Two a year are needed of the rear body of an indoor six-legged robot, which carries a 1 kg steel weight, 50 mm across and 67 mm long, lying fore and aft on the centreline with its middle adjustable from x = -128 to -86 mm under a strap with two M3 bolts 69 mm apart. From the middle of the thorax plate's top rear edge (x forward), that 100 mm wide plate offers M3 threads at (9, ±44), (29, ±44), (6, ±15) and, shared with a lifting loop, (38, ±28). Also to be held are four 46 x 30 mm boards at (-19, ±25), turned crosswise, and (-58, ±41), each on three corners of a 39 x 21 mm hole pattern; a 48 x 18 x 15 mm converter; three 1.2 mm leads a side; a fuse holder with an M3 eye at (17, -19.5), 11.5 mm up; and, at the rear, a grooved 24.6 x 15.8 mm supply plug and a 16 mm wide USB socket with ears 22 mm apart.

So many small holders on one plate suit PA12 powder printing: posts, cheeks and clips come with the plate and need no assembly.

The plate is 6 mm thick and butts against the thorax. A 3.5 mm lap reaches 43 mm over it to the screws. With the weight furthest back, the lap sees 9.8 N x 134 mm at its first screw holes, over 93 x 3.5²/6 = 190 mm³, about 7 MPa.

A 30 mm wide window lets the weight sink in. Its edges are cut to the weight's own 25 mm radius, so it lies in a seat 2 mm deep and cannot roll sideways. Two 3.4 mm slots let the strap's bolts follow it.

The rear boards stand 52 mm apart, so the weight slides between them; ears carry their outer posts. The converter lies on a side shelf between end stops, with a slot for a cable tie. Ribs in the inlet's cheeks enter the plug's grooves and take the pull of the tether.

CAD program (CadQuery, mm):

```python
"""Abdomen. In the thorax's coordinates: it butts against the thorax and laps over it."""

from math import sqrt
import cadquery as cq

WALL = 3
ROOM = 0.2  # play round the converter, the supply inlet, the USB socket and the fuse holder's tab
CLEAR = {2: 2.3, 2.5: 2.8, 3: 3.4}  # clearance holes
GAUGE_WIRE = 1.2
CLIP_L, CLIP_RIB, CLIP_LIP, CLIP_FLOOR = 4, 1, 0.2, 0.2  # combs that the wires are pressed into
EDGE_CLIPS = {"M": (102, 58), "H": (22, -24)}  # x of clips along the body's edge; this part has only the hind legs' combs, at -24
PLATE_T = 6
ABDOMEN_HALF = 50
ABDOMEN_L, LAP_L, LAP_BACK, LAP_T = 171, 43, 3, 3.5
LAP_SCREWS = [(x, side * y) for x, y in ((9, 44), (29, 44), (6, 15)) for side in (1, -1)]
WINDOW_HALF, WINDOW = 15, (-162, -36)
SLOT_Y, SLOT = 34.5, (-161, -18)
BALLAST_D = 50
BALLAST_Z = sqrt((BALLAST_D / 2) ** 2 - WINDOW_HALF**2) - 2  # it lies in a seat along the window's edges
ARCH_X = 38
ARCH_SCREW_Y = 28
INSERT_HOLE = {3: 4, 4: 5}  # for heat-set brass inserts
AMP_HOLES = [(-19.5, 10.5), (-19.5, -10.5), (19.5, -10.5)]
AMP_POST_D = 5
AMP_POST_H = 3
AMP_PILOT = 1.8
AMP_PLACES = {"RM": (-19, -25, 90), "LM": (-19, 25, 90), "RH": (-58, -41, 0), "LH": (-58, 41, 180)}  # x, y, turn; the ballast slides between the hind pair
DECK_T = 2.5
CONVERTER_SIZE, CONVERTER_AT = (48, 18, 15), (-113, -51)  # Robotis U2D2
STOP_T, STOP_H = 2.5, 3  # the ends of the converter's shelf
TIE_SLOT = (3.2, 1.8)
INLET_SIZE = (24.6, 15.8, 7.9)
INLET_OUT, INLET_KEY, INLET_KEY_D = 10, 14.7, 2.4  # its nose overhangs the abdomen; from the nose to its retaining hole and side grooves
INLET_CHEEK = (12, 3)  # two cheeks with a rib in each groove take the plug's push and pull
HOLDER_SIZE, HOLDER_AT = (26, 18, 12), (17, -29, 11.5)  # the main fuse's in-line holder lies on its side, the fuse facing outward
HOLDER_BACK = 5
HOLDER_TAB = (9, 9, 3)
HOLDER_EYE = 9.5
USB_SIZE = (24, 16, 8)
PANEL_Y, PANEL_T = 35, 4  # inlet and USB socket lie so far to each side; the socket is screwed by its ears to two posts
PANEL_W = 29
PANEL_PITCH = 22
PANEL_THREAD = 2.5
BOTTOM = (True, True, False)


def bore(plane, points, d, depth=None):
    """Cutters for holes square to a workplane: right through, or so deep under it."""
    return plane.pushPoints(points).circle(d / 2).extrude(-depth if depth else 300, both=not depth)


def comb(plane, d, count=1, floor=CLIP_FLOOR):
    """A comb on a workplane across its wires, y outward. The wires lie side by side and are pressed in past its lips."""
    pitch, axis = d + CLIP_RIB, floor + d / 2
    height = 0.5 + floor + d + 0.5
    wires = [(k - (count - 1) / 2) * pitch for k in range(count)]
    section = (
        cq.Sketch()
        .push([(0, height / 2 - 0.5)])
        .rect(count * pitch + CLIP_RIB, height)
        .reset()
        .push([(x, axis) for x in wires])
        .circle(d / 2, mode="s")
        .reset()
        .push([(x, axis + d) for x in wires])
        .rect(d - 2 * CLIP_LIP, 2 * d, mode="s")
        .reset()
    )
    return plane.placeSketch(section).extrude(CLIP_L / 2, both=True)


def amp_points(x, y, turn):
    """The places of an amplifier board's three posts."""
    at = cq.Location((x, y, 0), (0, 0, 1), turn)
    return [(at * cq.Location((hx, hy, 0))).toTuple()[0][:2] for hx, hy in AMP_HOLES]


def shifted(points, by):
    return [(x + by[0], y + by[1]) for x, y in points]


def on_edge(side, x):
    """A workplane across the body's edge above a hind leg: y outward, z forward."""
    return cq.Workplane(cq.Plane(origin=(x, side * ABDOMEN_HALF, -PLATE_T / 2), xDir=(0, 0, -side), normal=(1, 0, 0)))


ARCH_SCREWS = [(ARCH_X, side * ARCH_SCREW_Y) for side in (1, -1)]

length, width, _ = CONVERTER_SIZE
amp_posts = [p for place in AMP_PLACES.values() for p in amp_points(*place)]
outer_posts = [p for p in amp_posts if abs(p[1]) > ABDOMEN_HALF]

abdomen = (
    cq.Workplane("XY")
    .center(-ABDOMEN_L / 2, 0)
    .rect(ABDOMEN_L, 2 * ABDOMEN_HALF)
    .extrude(-PLATE_T)
    .edges("|Z and <X")
    .fillet(ABDOMEN_HALF - PANEL_Y - PANEL_W / 2)
)
window = cq.Workplane("XY").center(sum(WINDOW) / 2, 0).rect(WINDOW[1] - WINDOW[0], 2 * WINDOW_HALF).extrude(-PLATE_T)
slots = (
    cq.Workplane("XY")
    .pushPoints([(sum(SLOT) / 2, side * SLOT_Y) for side in (1, -1)])
    .slot2D(SLOT[1] - SLOT[0] + CLEAR[3], CLEAR[3])
    .extrude(-PLATE_T)
)
abdomen = abdomen.cut(window).cut(slots)

# ears under the hind boards' outer posts, and the converter's shelf with the slot for its tie
ears = cq.Workplane("XY").pushPoints(outer_posts).slot2D(2 * AMP_POST_D, AMP_POST_D + 1, 90).extrude(-PLATE_T)
shelf = cq.Workplane("XY").center(*CONVERTER_AT).rect(length + 2 * (ROOM + STOP_T), width).extrude(-PLATE_T)
tie = (
    cq.Workplane("XY")
    .center(*CONVERTER_AT)
    .center(0, (width + TIE_SLOT[1]) / 2)
    .rect(*TIE_SLOT)
    .extrude(-PLATE_T)
)
stops = (
    cq.Workplane("XY")
    .pushPoints(shifted([(k * (length / 2 + ROOM + STOP_T / 2), 0) for k in (1, -1)], CONVERTER_AT))
    .rect(STOP_T, width)
    .extrude(STOP_H)
)
abdomen = abdomen.union(ears).union(shelf).cut(tie).union(stops)

# posts for the USB socket, and cheeks for the supply inlet
panel = cq.Workplane("XY", origin=(PANEL_T / 2 - ABDOMEN_L, PANEL_Y, 0))
usb_posts = (
    panel.box(PANEL_T, PANEL_W, USB_SIZE[2], centered=BOTTOM)
    .cut(panel.box(PANEL_T, USB_SIZE[1] + 2 * ROOM, USB_SIZE[2], centered=BOTTOM))
    .cut(
        bore(
            cq.Workplane("YZ", origin=(PANEL_T - ABDOMEN_L, 0, 0)),
            [(PANEL_Y + k * PANEL_PITCH / 2, USB_SIZE[2] / 2) for k in (1, -1)],
            CLEAR[PANEL_THREAD],
            PANEL_T,
        )
    )
)
key = (INLET_KEY - INLET_OUT - ABDOMEN_L, -PANEL_Y)
cheeks = (
    cq.Workplane("XY")
    .pushPoints([(INLET_CHEEK[0] / 2 - ABDOMEN_L, -PANEL_Y + k * (INLET_SIZE[1] / 2 + ROOM + INLET_CHEEK[1] / 2)) for k in (1, -1)])
    .rect(*INLET_CHEEK)
    .extrude(INLET_SIZE[2])
)
ribs = (
    cq.Workplane("XY")
    .pushPoints(shifted([(0, k * (INLET_SIZE[1] + ROOM) / 2) for k in (1, -1)], key))
    .circle((INLET_KEY_D - ROOM) / 2)
    .extrude(INLET_SIZE[2])
)
abdomen = abdomen.union(usb_posts).union(cheeks).union(ribs).cut(bore(cq.Workplane("XY"), [key], AMP_PILOT))

for side in (1, -1):
    abdomen = abdomen.union(comb(on_edge(side, EDGE_CLIPS["H"][1]), GAUGE_WIRE, 3))

lap = cq.Workplane("XY", origin=((LAP_L - LAP_BACK) / 2, 0, 0)).box(LAP_L + LAP_BACK, 2 * ABDOMEN_HALF, LAP_T, centered=BOTTOM)
abdomen = abdomen.union(lap)

# a plinth lifts the fuse holder over the gauge leads, and two lips keep its tab from turning
plinth = HOLDER_TAB[0] + 2 * (ROOM + STOP_T)
plinth_w = HOLDER_SIZE[1] + HOLDER_TAB[1] - WALL
lip_w = HOLDER_TAB[1] - ROOM
holder = cq.Workplane("XY", origin=(HOLDER_AT[0], HOLDER_AT[1] + HOLDER_BACK + HOLDER_TAB[1], HOLDER_AT[2]))
abdomen = (
    abdomen.union(holder.center(0, -plinth_w / 2).rect(plinth, plinth_w).extrude(-HOLDER_AT[2]))
    .union(holder.center(0, -lip_w / 2).rect(plinth, lip_w).extrude(HOLDER_TAB[2]))
    .cut(holder.center(0, -HOLDER_TAB[1] / 2).rect(HOLDER_TAB[0] + 2 * ROOM, HOLDER_TAB[1]).extrude(HOLDER_TAB[2]))
    .cut(bore(cq.Workplane("XY", origin=HOLDER_AT), [(0, HOLDER_EYE)], INSERT_HOLE[3], 7))
)

ballast = (
    cq.Workplane("YZ", origin=(WINDOW[0], 0, 0))
    .center(0, BALLAST_Z)
    .circle(BALLAST_D / 2)
    .extrude(WINDOW[1] - WINDOW[0])
)
abdomen = abdomen.cut(ballast).cut(bore(cq.Workplane("XY"), LAP_SCREWS + ARCH_SCREWS, CLEAR[3]))

# the amplifier boards' posts
abdomen = abdomen.union(cq.Workplane("XY").pushPoints(amp_posts).circle(AMP_POST_D / 2).extrude(AMP_POST_H)).cut(
    bore(cq.Workplane("XY", origin=(0, 0, AMP_POST_H)), amp_posts, AMP_PILOT, AMP_POST_H + DECK_T + 0.5)
)

result = abdomen
```
